Give a small six-legged robot something to stand on. Each leg ends in a plain aluminium tube, 12.7 mm outside, of which the last 60 mm is free. One foot carries up to 10.3 N while the body moves over it, on dry indoor floors and benches. The tube leans by 7 to 10° from upright in walking and by 34° when the robot stands low. The foot must grip, stay on when the leg is lifted and dragged, and come off by hand when it is worn. Yearly need: 1,800.

Grip and a hold without glue both point to a stretched rubber cap, moulded in natural rubber. The bore is 12.3 mm on a 12.7 mm tube, so the cap is stretched by about 3 %. It covers 40.2 mm of the tube, and that length of light squeeze holds it on while a firm pull still removes it.

The tip is a hemisphere of 8 mm radius. It meets the floor in the same way at 7° as at 34°, and its centre stays at the same height as the leg rolls over it. Between the tube's end and the tip there is 5.8 mm of rubber on the axis, but not all of it can wear. The tube leans, so the tip wears beside the axis, and the edge of the tube's end reaches the floor after about 4.7 mm of wear at 10° and 2.6 mm at 34°. Change the cap before 2.6 mm has gone anywhere on the tip.

The side wall is 1.85 mm. The rim thickens to 16.8 mm outside over the last 2.5 mm, and a small bevel inside the mouth helps it start over the tube.

The part in FreeCAD (millimetres):

```python
"""Foot. A rubber cap, open at z = 0, that is stretched over the tube."""

import math

import FreeCAD as App
import Part
from FreeCAD import Vector

LEAD_IN = 0.4
FOOT_D, FOOT_L, FOOT_TIP, FOOT_BORE, FOOT_LIP_D, FOOT_LIP = 16, 46, 5.8, 12.3, 16.8, 2.5

r, dome = FOOT_D / 2, FOOT_L - FOOT_D / 2
outline = Part.makePolygon([
    Vector(0, 0, FOOT_L),
    Vector(0, 0, FOOT_L - FOOT_TIP),
    Vector(FOOT_BORE / 2, 0, FOOT_L - FOOT_TIP),
    Vector(FOOT_BORE / 2, 0, 2 * LEAD_IN),
    Vector(FOOT_BORE / 2 + LEAD_IN, 0, 0),
    Vector(FOOT_LIP_D / 2, 0, 0),
    Vector(r, 0, FOOT_LIP),
    Vector(r, 0, dome),
])
c = r * math.sqrt(0.5)
arc = Part.Arc(Vector(r, 0, dome), Vector(c, 0, dome + c), Vector(0, 0, FOOT_L))
profile = Part.Face(Part.Wire(outline.Edges + [arc.toShape()]))
foot = profile.revolve(Vector(0, 0, 0), Vector(0, 0, 1), 360)

result = foot
Part.show(result)
```
